- A fixed axle on which a belt's return pulley turns.
- Datum: the pulley's middle plane.
- Two 6000 bearings (10 bore, 8 wide, inner-ring shoulder 15.1) lie from 8 to 16 mm either side. Their outer rings are pressed into the pulley and turn with it.
- Two yoke arms reach from 17.5 to 26.5 mm either side. Each has an 8 mm seat, open away from the belt's pull through an 8.5 mm mouth.
- M4 set screws press on the axle from above, 22 mm either side.
- The belt pulls with up to 1,637 N, into the closed side of the seats.
- The pulley must stay centred within about 0.5 mm.
- 500 a year.

Because the outer rings are the tight ones, the inner rings may slide on. The seats are ground to 9.98 mm, and the second bearing slides along its seat as it is pressed into the pulley.

A collar 14 across and 15.8 long sits between the bearings with 0.1 mm to each. It keeps the pulley in place along the axle and stays below the inner rings' 15.1 mm shoulders. Outside the bearings the axle steps down to 7.98 mm pins. The steps stand 0.2 mm inside the arms, which limits sideways float. The pins slide in through the open mouths, and the axle ends flush with the arms at 53 mm overall.

Each bearing passes on 819 N, 10 mm from the middle of its arm. That is 8.2 N m on a 9.98 mm section, or 84 MPa, which C45 carries easily. It is turned from bar on both sides of the collar.

The model, in CadQuery:

```python
"""Idler axle."""

import cadquery as cq

LEAD_IN = 0.5
HUB_W = 32
IDLER_BEARING = (10, 26, 8, 15.1)  # 6000 C3
YOKE_GAP = 35
YOKE_ARM = 9
AXLE_L = YOKE_GAP + 2 * YOKE_ARM
AXLE_PLAY = 0.02
AXLE_END_D = 8
AXLE_COLLAR_D = 14
AXLE_FLOAT = 0.2


def turned(profile):
    """A solid of revolution about z, through (radius, z)."""
    return cq.Workplane("XZ").polyline(profile).close().revolve(360, (0, 0), (0, 1))


def mirrored(profile):
    return [(r, -z) for r, z in profile]


def both_ends(half):
    return half + mirrored(half)[::-1]


def idler_axle_profile(stock=0.0):
    """From the collar to one end; as turned, the bearing's seat has stock for grinding."""
    seat, pin, end, c = (IDLER_BEARING[0] - AXLE_PLAY) / 2, (AXLE_END_D - AXLE_PLAY) / 2, AXLE_L / 2, 0.3
    collar, shoulder = HUB_W / 2 - IDLER_BEARING[2] - AXLE_FLOAT / 2, YOKE_GAP / 2 - AXLE_FLOAT
    return [
        (AXLE_COLLAR_D / 2, collar),
        (seat + stock, collar),
        (seat + stock, shoulder - c - stock),
        (seat - c, shoulder),
        (pin, shoulder),
        (pin, end - LEAD_IN),
        (pin - LEAD_IN, end),
        (0, end),
    ]


axle = turned(both_ends(idler_axle_profile()))

result = axle
```
